A toy slurry tanker needs a dummy vacuum pump on its drawbar, with two pipes that seem to join it to the turret on the tank. Nothing in it works, but children will grab it.

From the axle's centre, in millimetres, x rearward and z up:
- The drawbar is 6 wide with its top at z 10.5, level from x -91 back to x -75.4. Its floor is at z 2.4, and narrows from 13 wide at x -80 to 9.7 at x -90.5.
- The turret is 8.8 across, centred at x -60.5. It has a 2.85 hole in its front at z 49.6, under a 9.8 cap that starts at z 51.4.
- The tank's front dome reaches x -74.2 and has 2.85 holes at z 29 and 37, facing forward.

The drawbar flexes a little when a child leans on the toy. All pieces around it are ABS. We build 50,000 a year, and a mould may have one slide.

Casing, pipes and mountings are one ABS moulding, because loose pipes would be fiddly to fit and easy to pull off. ABS also cements to its neighbours.

Everything round lies on the middle plane, where the mould parts. Only the saddle's inside needs the slide. The saddle is 13 mm long with 1.6 mm walls, and its feet spread to 12.4 mm on the drawbar's floor for cement. Toward the front the floor narrows, and the feet overhang it by up to 1.35 mm a side.

The pipes are 1.6 mm thick and rise about 35 mm, too slender to stand alone. Two 2.6 mm stays cross both of them and enter the dome, and a plug of the same size enters the turret. All three point rearward, so the piece is set on the drawbar and then slides home in one move. The block that joins the pipes stops 0.25 mm short of the turret's cap.

Four fins, 8.4 mm across, make the casing read as a pump. The pipes remain the weak spot under a hard sideways pull.

The model, in CadQuery:

```python
"""Pump. Dummy vane pump on the drawbar, with its two lines to the turret."""

import math

import cadquery as cq

LEAST_DRAFT = 0.6
PLAY = 0.1
SLIP = 0.25  # clearance where one moulding drops into another
TANK_FRONT = -74.2
TURRET_X = -60.5
TURRET_D = 8.8
CAP_D = 9.8
DECK_TOP = 2.4
NOSE_Y = 3
BEAM_TOP = 10.5
LINE_D, LINES = 1.6, ((-87.4, 50.7, 17), (-82.2, 48.5, 11))  # riser's x, top z, bend radius
UNION_L, UNION_W, UNION_H = 1.8, 3, 4
PLUG_D, PLUG_Z, PLUG_DEPTH = 2.6, 49.6, 3.5  # cemented into the turret
STAY_X, STAY_ZS = -88.5, (29, 37)  # two stays clip the lines to the front dome
PUMP_X, SADDLE_L, SADDLE_T, SADDLE_FOOT_Y = -84, 13, 1.6, 6.2  # its saddle straddles the drawbar's beams
PUMP_Z, PUMP_D, PUMP_L, STUB_D, STUB_L = 15.6, 3.6, 12, 2.4, 3
FINS, FIN_D, FIN_T, FIN_PITCH = 4, 8.4, 1.6, 2.6


def saddle_room():
    """Where the drawbar's beams pass under the pump."""
    return (
        cq.Workplane("XY", origin=(PUMP_X, 0, BEAM_TOP))
        .rect(SADDLE_L + 2, 2 * NOSE_Y + PLAY)
        .extrude(-3 * BEAM_TOP, taper=-LEAST_DRAFT)
    )


union_x = TURRET_X - (CAP_D + UNION_L) / 2 - SLIP

# saddle and its feet
feet = (
    cq.Workplane("XZ", origin=(PUMP_X, 0, DECK_TOP))
    .rect(SADDLE_L, SADDLE_T, centered=(True, False))
    .extrude(SADDLE_FOOT_Y, both=True, taper=LEAST_DRAFT)
)
pump = (
    cq.Workplane("XZ", origin=(PUMP_X, 0, DECK_TOP))
    .rect(SADDLE_L, BEAM_TOP + SADDLE_T - DECK_TOP, centered=(True, False))
    .extrude(NOSE_Y + PLAY + SADDLE_T, both=True, taper=LEAST_DRAFT)
    .union(feet)
    .cut(saddle_room())
)

# finned casing and drive stub
fin_xs = [(i - (FINS - 1) / 2) * FIN_PITCH for i in range(FINS)]
for x, length, d, side_angle in ((0, PUMP_L, PUMP_D, 85), *[(x, FIN_T, FIN_D, 88) for x in fin_xs]):
    top = length / 2 - d / 2 / math.tan(math.radians(side_angle))
    pump = pump.union(
        cq.Workplane("XY", origin=(PUMP_X + x, 0, PUMP_Z))
        .polyline([(-length / 2, 0), (length / 2, 0), (top, d / 2), (-top, d / 2)])
        .close()
        .revolve(360, (0, 0), (1, 0))
    )
pump = pump.union(
    cq.Workplane("YZ", origin=(PUMP_X, 0, PUMP_Z)).circle(STUB_D / 2).extrude(-(PUMP_L / 2 + STUB_L))
)

for x, z, r in LINES:
    line = (
        cq.Workplane("XZ")
        .moveTo(x, PUMP_Z)
        .lineTo(x, z - r)
        .tangentArcPoint((x + r, z), relative=False)
        .lineTo(union_x, z)
    )
    pump = pump.union(cq.Workplane("XY", origin=(x, 0, PUMP_Z)).circle(LINE_D / 2).sweep(line))

# union
pump = pump.union(
    cq.Workplane("XY", origin=(union_x, 0, PLUG_Z))
    .box(UNION_L, UNION_W, UNION_H)
    .edges("|Y")
    .fillet(0.4)
)

# plug and stays
for x, z, wall_x in ((union_x, PLUG_Z, TURRET_X - TURRET_D / 2), *[(STAY_X, z, TANK_FRONT) for z in STAY_ZS]):
    pump = pump.union(
        cq.Workplane("YZ", origin=(x, 0, z)).circle(PLUG_D / 2).extrude(wall_x + PLUG_DEPTH - x)
    )

result = pump
```
